Two slides cross at right angles, and this part joins them: the vertical lift in front, the carriage of the horizontal axis behind.

Datum: the lift's mounting plane, u up from its lower end, v across from its middle. The lift is 320 long and 122 wide. It has M6 threads at u = 60, 145, 220, v = ±34, and 6 mm pins at u = 115 and 190, v = 34. The carriage's mounting faces lie 12 behind the datum, as two level strips at u = 53 to 72 and 230 to 249. They have M6 threads at u = 62 and 240, v = ±68, and pins at u = 240, v = ±40. Between the strips, from u = 76 to 226, the horizontal axis has a fixed cover, 13.5 behind the datum; the plate travels along it. Two shelf brackets stand behind at v = ±69, with M5 threads at u = 283 and 301.

The lift pushes up to 700 N along a screw 30 in front of the datum; overhung weight adds 15 N m. It travels with the head, so keep it light. 40 a year.

The two mounting planes are 12 apart, so a flat plate does the job. In 6061 at 312 × 156 it weighs about 1.6 kg; steel would be nearly three times that on a moving axis.

If one section took everything, the moment would be 700 × 0.036 + 15 = 40 N m. Near the lower end, where four counterbores lie almost in one row and leave 112 of the width, that gives 40,000 / 2,688 = 15 MPa. Thickness is not at risk.

Screws go both ways. Those for the lift enter from behind and are sunk, because the lower pair lies under a carriage strip and the other four pass over the fixed cover, only 1.5 behind the plate. Those for the carriage and the brackets enter from the front, just outside the lift's 122 width, so the lift can be fitted first.

Both faces are milled, each with its own counterbores and blind dowel holes. The holes are 0.03 over size to slip onto pins held in the neighbours. At 700 N a pair of pins carries 12 MPa.

CAD program (build123d, mm):

```python
"""Saddle, laid flat: x is u, y is v, and z = 0 is the lift's mounting plane, with the lift on the +z side."""

from collections import namedtuple
from build123d import *

CLEAR = {2: 2.4, 3: 3.4, 4: 4.5, 5: 5.5, 6: 6.6, 8: 9}
SINK_D = {3: 6, 4: 8, 5: 10, 6: 11, 8: 15}
SINK = {m: m + 0.4 for m in SINK_D}
LEAD_IN = 0.5
DOWEL = 6
SLIP = 0.03
Servo = namedtuple("Servo", "square length flange pilot circle screw shaft shaft_length corner leads")
SERVO_60 = Servo(60, 132, 7, 50, 70, 5, 14, 30, 12, (30, 104))  # 60 mm servo face: pilot 50, M5 on 70
LIFT_SERVO = SERVO_60._replace(length=124, leads=(32, 100))
Block = namedtuple("Block", "length steel holes")
SHORT_BLOCK = Block(40, 23, (0,))
Slide = namedtuple("Slide", "name length width riser carriage stroke block lead nut_length nut_at servo mounts dowels")
LIFT = Slide("Lift", 320, 122, 0, 96, 120, SHORT_BLOCK, 5, 50, -50, LIFT_SERVO, (60, 145, 220), (115, 190))
BACK_MOUNT_Y = 34
SADDLE_SCREWS = (68, 89)
SADDLE_DOWELS = 40
CROSS_Z = 310
SADDLE_L, SADDLE_W, SADDLE_T, LIFT_Z = 312, 156, 12, 159
SHELF_Z = 432
GUSSET_Y = 69
GUSSET_SCREWS = (10, 28)
UP = (0, 0, 1)
DOWN = (0, 0, -1)
BELOW = (Align.CENTER, Align.CENTER, Align.MAX)
CUT = Mode.SUBTRACT


def both(size, middle=0):
    return middle - size, middle + size


def spots(way, xs=0, ys=0, zs=0):
    """A grid of places on a face that looks along way."""
    xs, ys, zs = (v if isinstance(v, (tuple, list)) else [v] for v in (xs, ys, zs))
    return [Location(Plane((x, y, z), z_dir=way)) for x in xs for y in ys for z in zs]


def slab(xs, ys, zs, mode=Mode.ADD):
    with Locations((min(xs), min(ys), min(zs))):
        Box(*(abs(b - a) for a, b in (xs, ys, zs)), align=Align.MIN, mode=mode)


def drilled(d, depth, places):
    with Locations(*places):
        Cylinder(d / 2, depth, align=BELOW, mode=CUT)


def countersunk(d, mouth, places):
    with Locations(*places):
        Cone(d / 2, mouth / 2, (mouth - d) / 2, align=BELOW, mode=CUT)


def bored(d, depth, places):
    """An H7 seat with its lead-in."""
    drilled(d, depth, places)
    countersunk(d, d + 2 * LEAD_IN, places)


def reamed(d, depth, places):
    """A blind H7 hole, drilled 1 deeper."""
    bored(d, depth, places)
    drilled(d - 0.2, depth + 1, places)


def counterbored(m, thickness, places, deeper=0):
    drilled(CLEAR[m], thickness, places)
    drilled(SINK_D[m], SINK[m] + deeper, places)


SADDLE_MID = CROSS_Z - LIFT_Z  # the cross slide's middle, up the saddle


def saddle_screws():
    return spots(UP, both(SADDLE_SCREWS[1], SADDLE_MID), both(SADDLE_SCREWS[0]))


def saddle_dowels():
    return spots(DOWN, SADDLE_MID + SADDLE_SCREWS[1], both(SADDLE_DOWELS), -SADDLE_T)


def gusset_screws():
    return spots(UP, [SHELF_Z - LIFT_Z + z for z in GUSSET_SCREWS], both(GUSSET_Y))


with BuildPart() as saddle:
    slab((0, SADDLE_L), both(SADDLE_W / 2), (-SADDLE_T, 0))
    counterbored(6, SADDLE_T, saddle_screws())
    counterbored(5, SADDLE_T, gusset_screws())
    reamed(DOWEL + SLIP, 8, spots(UP, LIFT.dowels, BACK_MOUNT_Y))
    counterbored(6, SADDLE_T, spots(DOWN, LIFT.mounts, both(BACK_MOUNT_Y), -SADDLE_T))
    reamed(DOWEL + SLIP, 7.5, saddle_dowels())

result = saddle.part
```
